This plate is the roof of a small quadcopter's body and the seat of its battery. Positions are (x across, y toward the tail) from the craft's centre, in mm.

- It is screwed (M3) to posts at (±14, -115), (±15, -69), (±14.5, 4.5) and (±14.5, 37).
- A 250 g battery is strapped on top between the middle two rows. It presses with 20 N when the craft is jolted, and the plate may sag by no more than 3.
- The battery's lead goes down into the body at the tail.
- Two camera side plates, 2 thick and 25 apart, locate in it with square tabs from y = -130 to -123.5. The space above the 19 wide camera between them stays open.
- Pegs of 3 on two aerial holders locate at (±15, -60).
- Low mass matters, as this is the craft's highest plate.
- 300 a year.

The plate is cut from 3K twill carbon-epoxy sheet (E 55 GPa, strength 600 MPa), its length along the warp. Between the middle posts the plate spans 73.5, so 20 N at mid-span gives 368 N·mm. The plate is 30 wide there, less two strap slots of 5.7, which leaves 18.6. At 2 thick, less 9% of the stiffness for edges broken by 0.5, that is 32 MPa and a sag of about 0.27, far inside the sheet's strength and the 3 allowed. The battery alone would let the plate be 1 thick, at 119 MPa and a sag of about 1.9 with square edges, but 2 gives the camera plates' tabs and the aerial pegs twice the depth to locate in. It also leaves a wall of 1 between the broken edges, where a plate of 1 would be left with a knife edge. A thicker plate would add mass at the top for stiffness that isn't needed.

The front pair of strap slots is about 47 long, so the strap can be placed to suit the pack. A square carbon edge can fray the strap and let the battery go, so the edges of both pairs of strap slots and of the outline are broken by 0.5 on both faces, by hand after routing, before the plate is used.

At the tail a notch 20.6 wide passes the battery lead. At the nose two prongs carry the camera plates' slots and leave 20 open between them, above the camera. The slots have 0.1 of play and drilled corners, so square tabs seat. The aerial pegs enter 3.2 holes. Everything is routed from one sheet.

The model, in CadQuery:

```python
"""Top plate. Closes the box and carries the battery; the notch at its tail passes the battery lead."""

import math

import cadquery as cq

TOP_T = 2
CHEEK_T = 2
M3_CLEAR = 3.2
POSTS = [(14, -115), (15, -69), (14.5, 4.5), (14.5, 37)]
BODY_X = 18.5
BAY_X = 14
TAIL_X = 18
NOSE_Y, FRONT_BAY = -138.5, (-101.5, -81)
SHOULDER = BODY_X - BAY_X
CAGE_W = 25
TOP_TAB = (-130, -123.5)
TAB_PLAY = 0.1
SLOT_RELIEF_D = 1.2
DECK_X, RIB_X, SLOT_X = 15, 1.7, 7.4
TOP_NOSE = [(7.5, -121.7, 2), (10, -124.2, 2), (10, NOSE_Y, 1.5), (BODY_X, NOSE_Y, 1.5)]
TOP_WAIST = [(BODY_X, -57, 2), (DECK_X, -53.5, 2), (DECK_X, -10, 2), (TAIL_X, -7, 2)]
TOP_TAIL = [(TAIL_X, 7.5, 2), (DECK_X, 10.5, 2), (DECK_X, 29, 2), (TAIL_X, 32, 2), (TAIL_X, 42.3, 2), (10.3, 42.3, 2), (10.3, 32.3, 1.5)]
NOSE_SLOT = [(0, -110.7, 1), (3.3, -107.5, 1), (3.3, -78.7, 1), (0, -75.5, 1)]
TIE_SLOT = (10, -99, -83.3, 2)
LONG_SLOT = [(RIB_X, -59.5, 1), (SLOT_X, -54.5, 1), (SLOT_X, -7.3, 1), (RIB_X, -12, 1)]
SHORT_SLOT = [(RIB_X, 1.5, 1), (SLOT_X, 6, 1), (SLOT_X, 29.5, 1), (RIB_X, 24.5, 1)]
AERIAL_KEY_Y = 9
EDGE_BREAK = 0.5  # a square carbon edge would fray the battery's strap


def outline(corners):
    """A closed wire through corners (x, y, radius)."""
    points = [cq.Vector(x, y) for x, y, _ in corners]
    arcs = []
    for i, (_, _, radius) in enumerate(corners):
        back = (points[i - 1] - points[i]).normalized()
        ahead = (points[(i + 1) % len(points)] - points[i]).normalized()
        setback = radius / math.tan(back.getAngle(ahead) / 2)
        start, end = points[i] + back * setback, points[i] + ahead * setback
        arcs.append(((start.x, start.y), (end.x, end.y)))
    wire = cq.Workplane("XY").moveTo(*arcs[-1][1])
    for start, end in arcs:
        wire = wire.lineTo(*start).tangentArcPoint(end, relative=False)
    return wire.close()


def flipped(corners):
    return [(-c[0], *c[1:]) for c in reversed(corners)]


def whole(half):
    """The right half's corners, then the left half's."""
    return half + flipped([c for c in half if c[0]])


def both(points):
    return [(side * x, y) for x, y in points for side in (1, -1)]


def front_bay():
    """The narrow stretch between the first two rows of posts."""
    start, end = FRONT_BAY
    return [(BODY_X, start - SHOULDER, 2), (BAY_X, start, 2), (BAY_X, end, 2), (BODY_X, end + SHOULDER, 2)]


def long_slots(slot):
    x, start, end, width = slot
    centres = both([(x, (start + end) / 2)])
    return cq.Workplane("XY").pushPoints(centres).slot2D(end - start, width, 90)


def tab_slots(tab):
    centres = both([((CAGE_W + CHEEK_T) / 2, sum(tab) / 2)])
    return cq.Workplane("XY").pushPoints(centres).rect(CHEEK_T + TAB_PLAY, tab[1] - tab[0] + TAB_PLAY)


def slot_reliefs(tab):
    """Drilled in the corners of a tab's slot, so that a square tab seats."""
    inset = (SLOT_RELIEF_D - TAB_PLAY) / 2 - 0.1
    sides = ((CAGE_W - TAB_PLAY) / 2, (CAGE_W + TAB_PLAY) / 2 + CHEEK_T)
    return both([(x, y) for x in sides for y in (tab[0] + inset, tab[1] - inset)])


POST_HOLES = both(POSTS)
KEY_HOLES = both([(POSTS[1][0], POSTS[1][1] + AERIAL_KEY_Y)])

plate = outline(whole(TOP_NOSE + front_bay() + TOP_WAIST + TOP_TAIL)).extrude(TOP_T)
for corners in (LONG_SLOT, flipped(LONG_SLOT), SHORT_SLOT, flipped(SHORT_SLOT)):
    plate = plate.cut(outline(corners).extrude(TOP_T))
plate = plate.faces("|Z").edges().chamfer(EDGE_BREAK)  # strap slots and outline, on both faces; later cuts stay square

for slots in (outline(whole(NOSE_SLOT)), long_slots(TIE_SLOT), tab_slots(TOP_TAB)):
    plate = plate.cut(slots.extrude(TOP_T))

result = (
    plate.faces(">Z")
    .workplane(origin=(0, 0, 0))
    .pushPoints(POST_HOLES + KEY_HOLES)
    .hole(M3_CLEAR)
    .pushPoints(slot_reliefs(TOP_TAB))
    .hole(SLOT_RELIEF_D)
)
```
